A spool valve steers the air to our valve drive. This block sits between its body and a bought pilot valve, and forms the cylinder for the piston that shifts the spool.

Datum: the centre of the body's end face, which is 22 mm wide (x) and 40 mm high (z).
- **Body:** supply air comes out at x 0, z 16. M3 threads at x 7.5, z −15 and x −7.5, z 15.
- **Piston:** on the spool's axis, x 0, z 2. It is 18.7 mm thick and 6 mm long, and its O-ring needs a 19 mm bore. Its outer end moves from 15 to 8 mm from the body, and the O-ring comes within 4.2 mm of the body.
- **Pilot valve:** also 22 × 40 mm. It takes supply air at z 16 and returns pilot air at z 2. Its two M3 screws pass through this block into the body's threads, with their heads in the pilot valve.
- **Face seals:** O-rings 3 × 1.5 mm.

Air reaches 8 bar. The piston's body side must breathe. Please plan for 3,000 a year.

All the features are holes in a plain block, so I mill it from 6061 section, 22 × 40 mm like its neighbours and 21 mm long.

The 19 mm bore leaves 1.5 mm of wall at each side. At 8 bar that is 0.8 × 19 / (2 × 1.5) = 5 MPa. The bore is 15 mm deep, so its floor is the piston's rest stop. A 12 mm recess in the floor lets pilot air spread behind the piston while it rests there.

At the body's end the bore widens to 20 mm and narrows through a cone, so the O-ring goes in without being cut. A 1.5 mm vent opens into this wide part, 1.6 mm from the body. The O-ring never gets that far, so the vent only lets the piston's back breathe.

One 2.5 mm hole carries supply air straight through, and another brings pilot air to the piston. The 6 mm seal recesses are 1.2 mm deep and squeeze the cord by a fifth.

The model, in FreeCAD:

```python
"""Pilot cover."""

import FreeCAD as App
import Part
from FreeCAD import Vector
from math import radians, tan

RIGHT = Vector(1, 0, 0)
FRONT = Vector(0, -1, 0)
BACK = Vector(0, 1, 0)
LEAD_SLOPE = tan(radians(30))
BLOCK_W = 22
BLOCK_H = 40
PILOT_L = 21
SPOOL_Z = 2
PILOT_D = 19
PILOT_DEPTH = 15
FEED = (0, 16)
BLOCK_SCREWS = [(7.5, -15), (-7.5, 15)]
PILOT_SEALS = [(FEED[0], 0, FEED[1]), (FEED[0], -PILOT_L, FEED[1]), (0, -PILOT_L, SPOOL_Z)]
# diameter, depth, way, places
PILOT_HOLES = [
    (PILOT_D + 1, 2.5, FRONT, [(0, 0, SPOOL_Z)]),
    (PILOT_D, PILOT_DEPTH, FRONT, [(0, 0, SPOOL_Z)]),
    (12, 1, FRONT, [(0, -PILOT_DEPTH, SPOOL_Z)]),
    (6, 1.2, FRONT, PILOT_SEALS[:1]),
    (6, 1.2, BACK, PILOT_SEALS[1:]),
    (2.5, PILOT_L, BACK, PILOT_SEALS[1:]),
    (3.2, PILOT_L + 1, BACK, [(x, -PILOT_L, z) for x, z in BLOCK_SCREWS]),
    (1.5, 5, RIGHT, [(-BLOCK_W / 2, -1.6, SPOOL_Z)]),
]

part = Part.makeBox(BLOCK_W, PILOT_L, BLOCK_H, Vector(-BLOCK_W / 2, -PILOT_L, -BLOCK_H / 2))

for d, depth, way, places in PILOT_HOLES:
    for p in places:
        part = part.cut(Part.makeCylinder(d / 2, depth, Vector(*p), way))

# the cone that leads a seal into the bore
lead = Part.makeCone(PILOT_D / 2 + 0.8 * LEAD_SLOPE, PILOT_D / 2, 0.8, Vector(0, -2.5, SPOOL_Z), FRONT)
part = part.cut(lead)

result = part.removeSplitter()
Part.show(result)
```
